Two struts carry a toy rover's arm and fold together about a cross shaft at their feet. This part ties them together there and gives the fold its three resting places. All sizes are from the shaft's axis and the middle between the struts.

The shaft is 5 mm. The struts' inner faces lie at ±20.5 mm; each has two screw holes, 11 mm ahead of and behind the axis and 6 mm below it, whose 2.6 mm screws reach 8.7 mm past the face. Below the axis a sprung plunger, 26 mm wide, pushes up a ridge with 90 degree flanks and a blunt crest. At rest the crest is 18.6 mm from the axis and the plunger's shoulders 20.3 mm. It presses with 42 N at rest and 54 N between places.

Resting places: working position, 25 degrees forward, 10 degrees back. The loaded arm turns it with 0.3 N m. Yearly need: 100,000.

The part is a spacer and a detent track in one, so I make it a drum 40 mm across and 41 mm long, moulded in ABS. A 1.8 mm web across the middle carries a 5.4 mm hole for the shaft, and both ends are open. The mould parts at that web, and each half draws its own core.

Four bosses run from the web to the end faces and take the struts' screws.

The track is a band of 19.8 mm radius along the underside, with three 90 degree notches 1.45 mm deep. At 42 N and about 19 mm radius the 45 degree flanks hold 0.8 N m before friction, well over the arm's 0.3. The drum's ordinary wall would leave about half a millimetre under a notch, so a pad thickens it there from inside and keeps at least 1.5 mm. A slide from below forms track and notches.

CAD program (CadQuery, mm):

```python
"""Barrel."""

import math
import cadquery as cq

WALL = 1.8
DRAFT = 1.0
CORNER = WALL / 2
SCREW = dict(d=2.6, pilot=2.1, boss=5.5)
SHOULDER = (14, 67)
FOLD = (-25, 10)  # the outer detents, in degrees from the working position: forward, and back
STRUT_Y = (20.5, 22, 27.5, 41)
BARREL_R, SHOULDER_SHAFT = 20, 5
BARREL_SCREWS = [(SHOULDER[0] + way * 11, SHOULDER[1] - 6) for way in (1, -1)]
DETENT_R = 19.8
DETENT_NOTCH = 1.45
PLUNGER = (4.3, 13)


def polar(radius, angle, centre=(0, 0)):
    return centre[0] + radius * math.cos(math.radians(angle)), centre[1] + radius * math.sin(math.radians(angle))


def turned(corners, at=(0, 0)):
    """A body of revolution along Y from its half section (radius, y)."""
    return (
        cq.Workplane("XY", origin=(at[0], 0, at[1]))
        .polyline(corners)
        .close()
        .revolve(360, (0, 0, 0), (0, 1, 0))
    )


def cone(at, d, start, end, taper=0.6):
    """A pin or bore that is d across at its end, and wider by its draft at its start."""
    wide = d / 2 + abs(end - start) * math.tan(math.radians(taper))
    return turned([(0, start), (wide, start), (d / 2, end), (0, end)], at)


def pilot(at, joint, depth, screw=SCREW):
    """A drafted hole with a lead-in, for a screw that forms its own thread; depth is signed."""
    way, r = math.copysign(1, depth), screw["pilot"] / 2
    section = [
        (0, joint - way),
        (screw["d"] / 2, joint - way),
        (screw["d"] / 2, joint),
        (r, joint + 0.4 * way),
        (r - 0.01 * abs(depth), joint + depth),
        (0, joint + depth),
    ]
    return turned(section, at)


def detent_notch(half=PLUNGER[1] + 0.5):
    """A notch under the barrel's axis, as a prism; the plunger's ridge has its flanks."""
    apex = DETENT_NOTCH - DETENT_R
    return (
        cq.Workplane("XZ")
        .polyline([(0, apex), (-3, apex - 3), (3, apex - 3)])
        .close()
        .extrude(half, both=True)
    )


half, centre, track = STRUT_Y[0], (0, 0), PLUNGER[1] + 0.5
screws = [(a - SHOULDER[0], b - SHOULDER[1]) for a, b in BARREL_SCREWS]
sector = [centre, polar(30, -90 - FOLD[1] - 9), polar(30, -90 - FOLD[0] + 9)]

barrel = turned([(0, half), (BARREL_R - 0.25, half), (BARREL_R, 0), (BARREL_R - 0.25, -half), (0, -half)])

# the two rooms, either side of the web, with a pad behind the detents
room = turned([(0, WALL / 2), (BARREL_R - WALL - 0.45, WALL / 2), (BARREL_R - WALL - 0.2, half), (0, half)])
pad = turned([(BARREL_R - 3.3, 0), (BARREL_R, 0), (BARREL_R, track + 1), (BARREL_R - 3.15, track + 1)])
wedge = cq.Workplane("XZ").polyline(sector).close().extrude(half, taper=DRAFT).mirror("XZ")
room = room.cut(pad.intersect(wedge))
barrel = barrel.cut(room).cut(room.mirror("XZ"))

# screw bosses
for way in (1, -1):
    joint, root = way * half, way * 0.4
    depth = min(abs(root - joint) - 0.5, 9 * SCREW["pilot"])
    for at in screws:
        barrel = barrel.union(cone(at, SCREW["boss"], root, joint))
    for at in screws:
        barrel = barrel.cut(pilot(at, joint, -way * depth))

# the inside corners along the web
barrel = barrel.edges().filter(lambda e: abs(abs(e.Center().y) - WALL / 2) < 0.01).fillet(CORNER)

# the detent's track, and its three notches
groove = turned([(DETENT_R, -track), (BARREL_R + 1, -track), (BARREL_R + 1, track), (DETENT_R, track)])
groove = groove.intersect(cq.Workplane("XZ").polyline(sector).close().extrude(half, both=True))
barrel = barrel.cut(groove)
for angle in (0, *FOLD):
    barrel = barrel.cut(detent_notch().rotate((0, 0, 0), (0, 1, 0), angle))

# the shaft's hole through the web
barrel = barrel.cut(cq.Workplane("XZ").circle((SHOULDER_SHAFT + 0.4) / 2).extrude(2, both=True))

result = barrel
```
